The video antenna of a quadcopter needs a mount at the tail that survives being landed on; 300 a year.

Origin: midway between the rear posts, on the floor plate; y forward, z up. The posts are 5 mm across, at x ±13.5. The roof plate lies on them at z 28, is 2 mm thick and reaches 3 mm aft of their axes. Below, a tail piece has its flat top at z 10, from y -6 aft. In it lies a 1.5 mm antenna rod at y -9.3, z 7, in a slot 1.7 mm wide that flares to 3.2 mm at the top. Hold the rod down and leave room above its 8 mm wide hub for the cable.

The video antenna weighs 7 g, stands out 62 mm and points aft, 28° above level. Its SMA connector has a 6.35 mm thread and, inside, an 8 mm hexagon 2 mm high, which mustn't turn. A second, bare lead of up to 2 mm passes out beside it. Propeller tips pass 23.7 mm from the centre line.

An antenna on a 62 mm lever will be bent in every bad landing, so its mount should bend too. I use moulded TPU.

The main wall is 2.5 mm thick and leans 28°, square to the antenna. Two eyes, 4 mm high, hold it under the roof; their 4.95 mm bores stretch over the posts. At the bottom a 3.5 mm shelf rests on the tail piece. The whole is at most 38 mm wide, so the propellers pass 4.7 mm clear of it.

Two tongues under the shelf drop into the slot and keep the rod down. A notch 14 mm wide and 4.5 mm high leaves the hub and cable free.

Inside the wall, two ribs stand 8.2 mm apart, so the 8 mm hexagon can't spin when the antenna is screwed on.

The connector's 6.8 mm hole and the 2 mm hole beside it slant to both the mould's opening and its front slide. They are drilled afterwards in a jig.

The part in CadQuery (millimetres):

```python
"""Antenna holder. A sloping wall between two eyes above and a shelf below; the origin is midway between the rear posts, on the floor plate."""

import math
import cadquery as cq

PLATE = 2
ROOM = 28
POST_X = 13.5
EAR_R = 3
STANDOFF_D = 5
KEY_PLAY = 0.1
EYE_R, EYE_H, EYE_BORE = 3.8, 4, STANDOFF_D - 0.05  # soft eyes, stretched over the top ends of the rear standoffs
FORK_H, FORK_HALF, FORK_FRONT, FORK_BACK, FORK_END = 10, 19, -6, -15.5, -33.5  # the tail piece: height of its top, half width, then three places along y from the rear standoffs
DIPOLE_Y = -9.3
DIPOLE_Z = 7
DIPOLE_D = 1.5
SHELF_T, HOLDER_NOTCH, RIB_T = 3.5, (14, 4.5), 2
RAKE, HOLDER_T, HOLDER_TOP_Y, SMA_DOWN, SMA_HOLE = 28, 2.5, -4.5, 8.7, 6.8  # video antenna: rise, wall, and its seat down the slope
SMA_AF = 8
SMA_HEX_H = 2
PRINT_PLAY = 0.3
DRAFT = 1
LEAN = math.tan(math.radians(DRAFT))


def turned(x, y, angle):
    c, s = math.cos(math.radians(angle)), math.sin(math.radians(angle))
    return x * c - y * s, x * s + y * c


def both(points):
    return [(side * p[0], *p[1:]) for p in points for side in (1, -1)]


def mirrored(right):
    """A whole outline from its right half, which runs from tail to nose."""
    return [*right, *((-p[0], *p[1:]) for p in reversed(right) if p[0])]


def tangent_outline(circles):
    """A closed line drawn anticlockwise round circles (x, y, r), the first of them a corner. An r of 0 is a sharp corner."""
    following = circles[1:] + circles[:1]
    ways = [math.atan2(v - y, u - x) + math.asin((r - s) / math.hypot(u - x, v - y)) for (x, y, r), (u, v, s) in zip(circles, following)]
    on = lambda x, y, r, way: (x + r * math.sin(way), y - r * math.cos(way))
    outline = cq.Workplane("XY").moveTo(*circles[0][:2])
    for k, circle in enumerate(circles):
        come, go = ways[k - 1], ways[k]
        if circle[2]:
            sweep_angle = (go - come) % math.tau
            outline = outline.threePointArc(on(*circle, come + sweep_angle / 2), on(*circle, go))
        outline = outline.lineTo(*on(*following[k], go))
    return outline.close()


def dipole_slot(play):
    """The tongue that shuts the flared slot for the receiver antenna, seen from the side."""
    r = DIPOLE_D / 2 + 0.1
    flare = DIPOLE_Z + DIPOLE_D / 2
    return [(DIPOLE_Y + r - play, flare), (DIPOLE_Y + r + 0.1 - play, FORK_H), (DIPOLE_Y - r - 1.4 + play, FORK_H), (DIPOLE_Y - r + play, flare)]


def tail_plan(gap=True):
    """The tail seen from above: round the two rear standoffs, widening aft. The gap between the eyes leaves them wide necks."""
    return tangent_outline(mirrored([(FORK_HALF, FORK_END, 0), (FORK_HALF, FORK_BACK, 0), (POST_X, 0, EYE_R), *([(5, FORK_FRONT, 0)] if gap else [])]))


HOLDER_FACE = cq.Plane((0, HOLDER_TOP_Y, ROOM + PLATE), (1, 0, 0), (0, *turned(-1, 0, -RAKE)))  # the slope: z outward, y up it
HOLDER_HOLES = ((0, SMA_HOLE), (7.5, 2))  # place across, diameter: the SMA bulkhead, and a second, bare antenna lead


def slope(z, inward=0):
    """A point (y, z) of the antenna holder's sloping wall."""
    return HOLDER_TOP_Y - (ROOM + PLATE - z) * math.tan(math.radians(RAKE)) + inward / math.cos(math.radians(RAKE)), z


def holder_notch():
    """Over the receiver antenna's hub; seen from behind."""
    half, height = HOLDER_NOTCH[0] / 2, HOLDER_NOTCH[1]
    return cq.Workplane("XZ").polyline(mirrored([(half, FORK_H), (half - height * 3 * LEAN, FORK_H + height)])).close()


def holder_eyes():
    """Seen from the side."""
    return (
        cq.Workplane("YZ")
        .polyline([slope(ROOM - EYE_H, HOLDER_T / 2), (EYE_R, ROOM - EYE_H + 10 * LEAN), (EYE_R, ROOM), slope(ROOM, HOLDER_T / 2)])
        .close()
    )


rim, shelf, under, notch = -EAR_R - PRINT_PLAY, FORK_H + SHELF_T, ROOM - EYE_H, FORK_H + HOLDER_NOTCH[1]
brow = ROOM + PLATE - (slope(ROOM + PLATE, HOLDER_T)[0] - rim) / math.tan(math.radians(RAKE))  # where the wall's inner face meets the rim

eyes = holder_eyes().extrude(FORK_HALF, both=True).intersect(tail_plan().extrude(ROOM))
wall = (
    cq.Workplane("YZ")
    .polyline([
        slope(FORK_H), (rim, FORK_H), (rim, shelf - 10 * LEAN), slope(shelf, HOLDER_T),
        (rim, brow), (rim, ROOM + PLATE), slope(ROOM + PLATE),  # clears the top plate
    ])
    .close()
    .extrude(FORK_HALF, both=True)
)
holder = eyes.union(wall).intersect(tail_plan(gap=False).extrude(ROOM + PLATE))

for side in (1, -1):
    rib = (  # two ribs keep the bulkhead from turning with the antenna
        cq.Workplane("YZ", origin=(side * (SMA_AF / 2 + KEY_PLAY + RIB_T / 2), 0, 0))
        .polyline([slope(notch, HOLDER_T), slope(notch, HOLDER_T + SMA_HEX_H), slope(under - 3, HOLDER_T + SMA_HEX_H), slope(under - 1, HOLDER_T)])
        .close()
        .extrude(RIB_T / 2, both=True)
    )
    tongue = (  # tongues that hold the receiver antenna down
        cq.Workplane("YZ", origin=(side * POST_X, 0, 0))
        .polyline(dipole_slot(0.15))
        .close()
        .extrude(3, both=True)
    )
    holder = holder.union(rib).union(tongue)

holder = holder.cut(holder_notch().extrude(-FORK_BACK))
holder = holder.cut(
    cq.Workplane("XY", origin=(0, 0, ROOM)).pushPoints(both([(POST_X, 0)])).circle(EYE_BORE / 2).extrude(-EYE_H)
)
for x, d in HOLDER_HOLES:
    holder = holder.cut(cq.Workplane(HOLDER_FACE).center(x, -SMA_DOWN).circle(d / 2).extrude(-HOLDER_T))

result = holder
```
